One corner of a floating tool, up to 4.9 kN, stands on this rod. Its foot rests in a polished cup of 12.7 mm radius, hardened to 60 HRC, and must roll there freely as the tool sways.

Measured up from the cup's lowest point, the underside of the load plate is at 164.9 mm. The plate is 9 mm thick and is held to the rod by one countersunk M8 x 20 screw; the joint is tightened on the bench.

The cup lies at the bottom of a 22 mm bore in a piston. The rod stays upright while the piston tips, and near the top of the bore they shift against each other by 2.2 mm in any direction. They must not touch. Annual quantity is 160.

The contact in the cup decides the diameter. A 15.875 mm ball in a 12.7 mm radius gives about 3000 MPa at 4.9 kN. A 12 mm ball would give about 4600 MPa, enough to dent hardened bearing steel. A thicker rod would use up the bore: at 15.875 mm there is 3.06 mm all round, and 2.2 mm of that is needed.

So the rod is one piece of bright 100Cr6 bar at full diameter, with the ball turned on its end. Only the ball is induction hardened and ground; the other end stays soft enough to tap. Its weakest section, at the spanner flats round the thread, sees 38 MPa from the load alone. At full sway the piston leans by 2.2 mm in about 140 mm, so the cup also pushes the rod's foot sideways with 77 N, and the bending adds about as much again. The sum, about 75 MPa, is still far below the yield point of the soft steel.

From the ball's centre to the flat top is 157 mm. The top has an M8 thread 14 mm deep, of which the screw uses 11 mm. Two flats, 13 mm across, take a spanner while the screw is tightened.

The model, in OpenSCAD:

```openscad
// Support rod. The middle of its ball end at the origin.

$fn = 96;

MODULE_H = 254;
FLANGE_Z = 223;
LAND_Z = FLANGE_Z - 2;
WELL_L = 152;
WELL_FLOOR = 5;
SEAT_Z = LAND_Z - WELL_L + WELL_FLOOR;
SEAT_BALL = 14;
ROD_D = 15.875;
ROD_THREAD = 14;
// for a spanner
ROD_FLATS = 13;
ROD_FLAT_L = 12;
ROD_COLLAR = 5;
BALL_Z = SEAT_Z + SEAT_BALL;
LOAD_T = 9;
LOAD_Z = MODULE_H - LOAD_T;
ROD_L = LOAD_Z - BALL_Z;
THREAD_D = 8;
PITCH = 1.25;
CORE_D = 6.8;
SIDES = [-1, 1];
eps = 0.01;


// A hole down from the origin.
module drill(d, depth) {
    translate([0, 0, -depth])
        cylinder(d = d, h = depth + eps);
}

// A blind thread, its core drilled three pitches deeper.
module tap(d, core, pitch, depth) {
    drill(d, depth);
    drill(core, depth + 3 * pitch);
}

// A round bar with a ball end.
module ball_rod(d, l) {
    rotate_extrude()
        polygon(concat(
            [for (i = [0 : $fn / 4])
                let (a = -90 + i * 360 / $fn)
                d / 2 * [cos(a), sin(a)]],
            [[d / 2, l], [0, l]]
        ));
}


difference() {
    ball_rod(ROD_D, ROD_L);

    translate([0, 0, ROD_L])
        tap(THREAD_D, CORE_D, PITCH, ROD_THREAD);

    // spanner flats
    for (s = SIDES)
        translate([0, s * (ROD_FLATS + ROD_D) / 2, ROD_L - ROD_COLLAR - ROD_FLAT_L / 2])
            cube([ROD_D, ROD_D, ROD_FLAT_L], center = true);
}
```
